The fixed middle part of a drone's left tail panel carries a movable surface and its servo. Take x up the panel from the boom's axis and y aft from the leading edge there. The part spans x 55 to 350, with a symmetrical 12% section of 197 to 181 mm chord. A 5 mm spar tube runs through at y 70. At x 55 a 3 mm dowel enters 4 mm deep at 55% chord, and the piece at x 350 has a matching 3.2 mm socket.

The surface hinges at 65% chord, 1.4 mm under the upper skin, on nylon hinges at x 91, 205 and 319, with leaves 11 wide, 12 long and 0.8 thick. The servo hangs on a 1 mm cover in the underside, 46.5 × 40 mm, tapered at its upper end and held by two 2.2 mm tapping screws. Its output axis is about 28 mm ahead of the hinge, at x 73. The plug on its lead, 2.4 × 7.6 mm, goes out at x 55 to a socket in the boom. Air load is about 7 N. Weight here costs ballast. Five a year, outdoors.

So far aft, the skin should be one bead thick: 0.4 mm of ASA, printed upright on a 0.54 mm root rib. The spar takes the 7 N, and a web joins it to both skins.

A skin this thin cannot hold hinges or screws, so material goes only where they are. Each hinge has a pad under the upper skin with a slot for its leaf, widening on slopes that print unsupported. Two rails, 6 mm high, take the cover's tapping screws. A 0.6 mm wall closes the panel ahead of the hinge.

The servo's opening interrupts the second web, at 55% chord. That web therefore begins above the bay, on a pointed arch. The opening tapers at its upper end like the cover, which spares the printer a long bridge. A slot beside it lets the servo's arm swing.

The root rib has a 9 mm hole for the plug and a socket for the dowel. A printed peg at the other end locates the next piece.

CAD program (build123d, mm):

```python
"""Tail panel left. The right panel is drawn, with x up it, and mirrored at the end: the left one runs up along -x from the boom's axis.

The leading edge at that axis lies at y 690.
"""

import math
from bisect import bisect
from collections import namedtuple
from functools import cache
from build123d import *

PLAY = 0.2  # printed bores and sockets over what is bonded in them
BLUNT = 0.2  # off corners that are sharper than a bead
RIB, TAIL_RIB = 0.9, 0.54  # end ribs of the printed segments: five layers and three
TAPPING_PILOT = 1.8
STATIONS = (0, 1.25, 2.5, 5, 10, 20, 30, 40, 50, 60, 70, 80, 90, 95, 100)
NACA_HALF = (0, 1.89, 2.61, 3.55, 4.68, 5.73, 6.0, 5.77, 5.25, 4.5, 3.59, 2.53, 1.34, 0.69, 0)
NACA0012 = (NACA_HALF, tuple(-h for h in NACA_HALF))
TRAILING_EDGE = 0.8  # blunt
UPPER, LOWER = 0, 1
BOOM_X = 285
Rib = namedtuple("Rib", "y z chord incidence section")
Panel = namedtuple("Panel", "span root tip skin rib spar spar_d flap swing flap_skin hinge_line hinges horn arm", defaults=[None] * 7)
TIP_POLE = 48
TAIL_SKIN = 0.4
TAIL_SLOPE = 45
TAIL_SWING, TAIL_TRIM = 25, 8  # the broad ruddervators cruise so far down
TAIL_SPAR_AT = (760, -2.4)
TAIL = Panel(BOOM_X / math.cos(math.radians(TAIL_SLOPE)), Rib(690, -3.5, 200, -1, NACA0012), Rib(733, -3.1, 178, -1, NACA0012),
             TAIL_SKIN, TAIL_RIB, (TAIL_SPAR_AT, TAIL_SPAR_AT), 5, (55, 350), (TAIL_TRIM + TAIL_SWING, TAIL_SWING), TAIL_SKIN, 65, (36, 150, 264), 18, 6)  # segments
LEAD_WAY = 43
MID_WEB = 55
LEAD_HOLE = 9  # passes a servo plug
PEG_D, PEG_LENGTH = 3, 4  # clocks each segment on the next
HINGE_DEPTH = 1.4
HINGE_GAP = 0.8
HINGE_WEB = 0.6
LEAF_WIDTH = 11
LEAF_LENGTH = 12
LEAF_T = 0.8
KNUCKLE_D = 2
LINK_X = 18  # the plane of servo arm and horn
HORN_TAB = 10
HORN_EYE = (-11, -7)
ROD_LENGTH = 34
SERVO_FROM = 3.5
SERVO_TO = 21.5
SERVO_Z = 6
SERVO_ARM = 14
ARM_SLOT = (-15, 14)
SERVO_MID = (SERVO_FROM + SERVO_TO) / 2
COVER_T, COVER_FROM, COVER_TO, COVER_GABLE, COVER_FRONT, COVER_BACK, RAIL = 1, 1.6, 23.5, 18, -29.5, 17, 6
COVER_SCREW_YS = (COVER_FRONT + RAIL / 2, COVER_BACK - RAIL / 2)
AFT = (0, 1, 0)
BASE = (Align.CENTER, Align.CENTER, Align.MIN)
FAR = 2000  # for cuts through everything


def block(xs, ys, zs, mode=Mode.ADD, on=Plane.XY):
    """A box between limits, measured on a plane."""
    with BuildPart() as box:
        with Locations(on.location * Pos(*(sum(limits) / 2 for limits in (xs, ys, zs)))):
            Box(*(abs(b - a) for a, b in (xs, ys, zs)))
    add(box.part, mode=mode)


def peg(at, way, d, length, mode=Mode.ADD, to=None):
    """A cylinder from a point along a direction, or a cone that ends at the diameter `to`."""
    with BuildPart() as round_piece:
        with Locations(Plane(at, z_dir=way).location):
            Cylinder(d / 2, length, align=BASE) if to is None else Cone(d / 2, to / 2, length, align=BASE)
    add(round_piece.part, mode=mode)


def blunt(part, way):
    """Takes the point off the sharp corner that stands out farthest along an axis."""
    corner = part.bounding_box().max if sum(way) > 0 else part.bounding_box().min
    block((-FAR, FAR), (-FAR, FAR), (-BLUNT, 1), Mode.SUBTRACT, Plane(corner, z_dir=way))


def outline(plane, *points):
    with BuildSketch(plane) as sketch:
        with BuildLine():
            Polyline(*points, close=True)
        make_face()
    return sketch.sketch


def rib_point(rib, percent, side):
    k = min(bisect(STATIONS, percent), len(STATIONS) - 1)
    low, high = rib.section[side][k - 1:k + 1]
    ordinate = low + (high - low) * (percent - STATIONS[k - 1]) / (STATIONS[k] - STATIONS[k - 1])
    height = (ordinate * rib.chord + (0.5 - side) * TRAILING_EDGE * percent) / 100
    return Vector(0, rib.y, rib.z) + Vector(0, percent * rib.chord / 100, height).rotate(Axis.X, -rib.incidence)


def surface(panel, x, percent, side):
    root, tip = rib_point(panel.root, percent, side), rib_point(panel.tip, percent, side)
    return root + (tip - root) * (x / panel.span) + Vector(x, 0, 0)


def camber(panel, x, percent):
    return (surface(panel, x, percent, UPPER) + surface(panel, x, percent, LOWER)) / 2


def aerofoil(panel, x, wall=0, thick=1, long=1):
    """The section at x, or its inside behind a wall. A tip's sections are thinner and shorter."""
    ring = [(p, UPPER) for p in STATIONS[::-1]] + [(p, LOWER) for p in STATIONS[1:]]
    points, pole = [], camber(panel, x, TIP_POLE)
    for percent, side in ring:
        middle = camber(panel, x, percent)
        point = pole + (middle - pole) * long + (surface(panel, x, percent, side) - middle) * thick
        points.append(Vector(point.Y, point.Z))
    points[0].X = points[-1].X  # the trailing edge is upright
    knots = [math.sqrt(percent) * (side - 0.5) for percent, side in ring]
    if wall:
        points = [b + (c - a).normalized().rotate(Axis.Z, 90) * wall for a, b, c in zip(points, points[1:], points[2:])]
        knots = knots[1:-1]
    with BuildSketch(Plane.YZ.offset(x)) as section:
        with BuildLine():
            add(Edge.make_spline(points, parameters=knots))
            Line(points[-1], points[0])
        make_face()
    return section.sketch


@cache
def skin(panel, x0, x1, wall=0):
    with BuildPart() as body:
        loft([aerofoil(panel, x0, wall), aerofoil(panel, x1, wall)], ruled=True)
    return body.part


def spar_point(panel, x):
    root, tip = Vector(0, *panel.spar[0]), Vector(panel.span, *panel.spar[1])
    return root + (tip - root) * (x / panel.span)


def spar_way(panel):
    return (spar_point(panel, 1) - spar_point(panel, 0)).normalized()


@cache
def web(panel, percent=None, start=None):
    """An upright wall along the span, on the spar or at a share of the chord. It may start at x with a pointed arch."""
    a, b = (spar_point(panel, x) if percent is None else camber(panel, x, percent) for x in (-20, panel.span + 20))
    t = panel.skin / 2
    with BuildPart() as wall:
        extrude(outline(Plane.XY, (a.X, a.Y - t), (b.X, b.Y - t), (b.X, b.Y + t), (a.X, a.Y + t)), 60, both=True)
        if start:
            z = camber(panel, start, percent).Z
            arch = outline(Plane.XZ, (-30, z - 70), (start - 70, z - 70), (start, z), (start - 70, z + 70), (-30, z + 70))
            extrude(arch, FAR, both=True, mode=Mode.SUBTRACT)
    return wall.part


def cells(panel, x0, x1, webs, sleeve_to=FAR):
    """The room in a segment, parted by its webs and by the sleeve round the spar."""
    with BuildPart() as room:
        add(skin(panel, x0, x1, panel.skin))
        add([web(panel), *webs], mode=Mode.SUBTRACT)
        peg(spar_point(panel, -20), spar_way(panel), panel.spar_d + PLAY + 2 * panel.skin, sleeve_to + 20, Mode.SUBTRACT)
    return room.part


def peg_boss(panel, x, inward, percent=MID_WEB):
    """Leaves a boss in the room at a segment's end, for a peg or its socket. It runs out in a cone, which prints unsupported."""
    way = spar_way(panel) * inward
    start = camber(panel, x, percent) - way * 2
    peg(start, way, PEG_D + 2.2, PEG_LENGTH + 3, Mode.SUBTRACT)
    peg(start + way * (PEG_LENGTH + 3), way, PEG_D + 2.2, 3, Mode.SUBTRACT, to=0.2)


def stand_peg(panel, x, percent=MID_WEB):
    way = spar_way(panel)
    peg(camber(panel, x, percent) - way, way, PEG_D, PEG_LENGTH + 0.5)
    peg(camber(panel, x, percent) + way * (PEG_LENGTH - 0.5), way, PEG_D, 0.5, to=PEG_D - 1)


def drill_rib(panel, x, socket=True):
    """Bores a segment's root rib for the leads and the neighbour's peg."""
    way = spar_way(panel)
    peg(camber(panel, x, LEAD_WAY) - way, way, min(LEAD_HOLE, thickness(panel, x, LEAD_WAY) - 3), RIB + 2, Mode.SUBTRACT)
    if socket:
        peg(camber(panel, x, MID_WEB) - way, way, PEG_D + PLAY, PEG_LENGTH + 1.4, Mode.SUBTRACT)


def bore_spar(panel, to=FAR):
    peg(spar_point(panel, -20), spar_way(panel), panel.spar_d + PLAY, to + 20, Mode.SUBTRACT)


def thickness(panel, x, percent):
    return (surface(panel, x, percent, UPPER) - surface(panel, x, percent, LOWER)).length


@cache
def hinge_plane(panel):
    """x is the hinge line, from the segment's root; y runs aft along the upper skin."""
    root, tip = (surface(panel, x, panel.hinge_line, UPPER) - Vector(0, 0, HINGE_DEPTH) for x in panel.flap)
    middle = sum(panel.flap) / 2
    aft = surface(panel, middle, panel.hinge_line + 5, UPPER) - surface(panel, middle, panel.hinge_line - 5, UPPER)
    return Plane(root, x_dir=tip - root, z_dir=(tip - root).cross(aft))


def underside(panel, y, front, back):
    """A plane on the lower skin at y behind the hinge, in line with the linkage, that spans from front to back."""
    hinge = hinge_plane(panel)
    rays = [Axis(hinge.from_local_coords((LINK_X, y + step, -50)), hinge.z_dir) for step in (front, back)]
    a, b = (skin(panel, *panel.flap).find_intersection_points(ray)[0][0] for ray in rays)
    return Plane(a + (b - a) * (front / (front - back)), x_dir=hinge.x_dir, z_dir=hinge.x_dir.cross(b - a))


@cache
def horn_plane(panel):
    return underside(panel, panel.horn, -HORN_TAB / 2, HORN_TAB / 2)


def horn_eye(panel):
    return horn_plane(panel).from_local_coords((0, *HORN_EYE))


def arm_eye(panel):
    """Measured on the servo's cover."""
    lean = math.radians(panel.arm)
    return 0, SERVO_ARM * math.sin(lean), SERVO_Z - SERVO_ARM * math.cos(lean)


@cache
def bay_plane(panel):
    """The servo cover's outer face, under the output's axis: the arm's eye is one pushrod's length ahead of the horn's."""
    y = -ROD_LENGTH
    for _ in range(5):
        bay = underside(panel, y, COVER_FRONT, COVER_BACK)
        y += (horn_eye(panel) - bay.from_local_coords(arm_eye(panel))).length - ROD_LENGTH
    return bay


def cover_outline(plane, gap=0):
    """Its gable lets the opening print without a long bridge."""
    front, back, eaves = COVER_FRONT - gap, COVER_BACK + gap, COVER_TO + gap / 2
    ridge = COVER_TO + COVER_GABLE + gap
    return outline(plane, (COVER_FROM - gap, front), (eaves, front), (ridge, front + ridge - eaves), (ridge, back - ridge + eaves),
                   (eaves, back), (COVER_FROM - gap, back))


def hinge_pads(panel, way):
    """Leaves pads for the hinges' leaves under the upper skin, ahead of the hinge line (-1) or behind it (1)."""
    hinge, half = hinge_plane(panel), LEAF_WIDTH / 2 + 0.8
    face = Plane(hinge.origin, x_dir=hinge.x_dir, z_dir=-hinge.y_dir)
    for x in panel.hinges:
        pad = outline(face, (x - half, -1.1), (x + half, -1.1), (x + half + 4, 2.9), (x - half - 4, 2.9))
        extrude(pad, LEAF_LENGTH + 1, dir=hinge.y_dir * way, mode=Mode.SUBTRACT)


def hinge_slots(panel):
    hinge, half, reach = hinge_plane(panel), (LEAF_WIDTH + PLAY) / 2, LEAF_LENGTH + PLAY
    for x in panel.hinges:
        block((x - half, x + half), (-reach, reach), (-(LEAF_T + PLAY) / 2, (LEAF_T + PLAY) / 2), Mode.SUBTRACT, hinge)
        block((x - half, x + half), (-KNUCKLE_D / 2 - PLAY, KNUCKLE_D / 2 + PLAY), (-KNUCKLE_D / 2 - PLAY, 4), Mode.SUBTRACT, hinge)


def ahead_of_flap(panel, webs):
    """The fixed segment that carries a control surface and its servo."""
    (root, tip), hinge, bay = panel.flap, hinge_plane(panel), bay_plane(panel)
    with BuildPart() as room:
        add(cells(panel, root + panel.rib, tip + 1, [*webs, web(panel, MID_WEB, root + LINK_X + COVER_TO + COVER_GABLE + 16)]))
        block((-50, FAR), (-HINGE_GAP / 2 - HINGE_WEB, 100), (-50, 50), Mode.SUBTRACT, hinge)
        hinge_pads(panel, -1)
        for edges in ((COVER_FRONT - 1, COVER_FRONT + RAIL), (COVER_BACK - RAIL, COVER_BACK + 1)):  # rails for the cover's screws
            block((-40, COVER_TO - 4), edges, (-3, RAIL), Mode.SUBTRACT, bay)
        stay = camber(panel, root, MID_WEB).Y
        block((root, root + PEG_LENGTH + 5), (stay - panel.skin, stay + panel.skin), (-99, 99), Mode.SUBTRACT)  # ties the boss to both skins
        peg_boss(panel, root, 1)
        peg_boss(panel, tip, -1)
    with BuildPart() as segment:
        add(skin(panel, root, tip))
        block((-50, FAR), (-HINGE_GAP / 2, 100), (-50, 50), Mode.SUBTRACT, hinge)
        blunt(segment.part, AFT)
        add(room.part, mode=Mode.SUBTRACT)
        stand_peg(panel, tip)
        bore_spar(panel)
        drill_rib(panel, root)
        hinge_slots(panel)
        extrude(cover_outline(bay.offset(COVER_T), PLAY), 4, dir=-bay.z_dir, mode=Mode.SUBTRACT)
        block((-3, COVER_FROM), ARM_SLOT, (-3, COVER_T), Mode.SUBTRACT, bay)  # the servo's arm swings here
        for y in COVER_SCREW_YS:
            peg(bay.from_local_coords((SERVO_MID, y, 0)), bay.z_dir, TAPPING_PILOT, RAIL + 1, Mode.SUBTRACT)
    return segment.part


@cache
def make_tail_panel_right():
    return ahead_of_flap(TAIL, [])


part = make_tail_panel_right()

with BuildPart() as twin:
    mirror(part, about=Plane.YZ)

result = twin.part
```
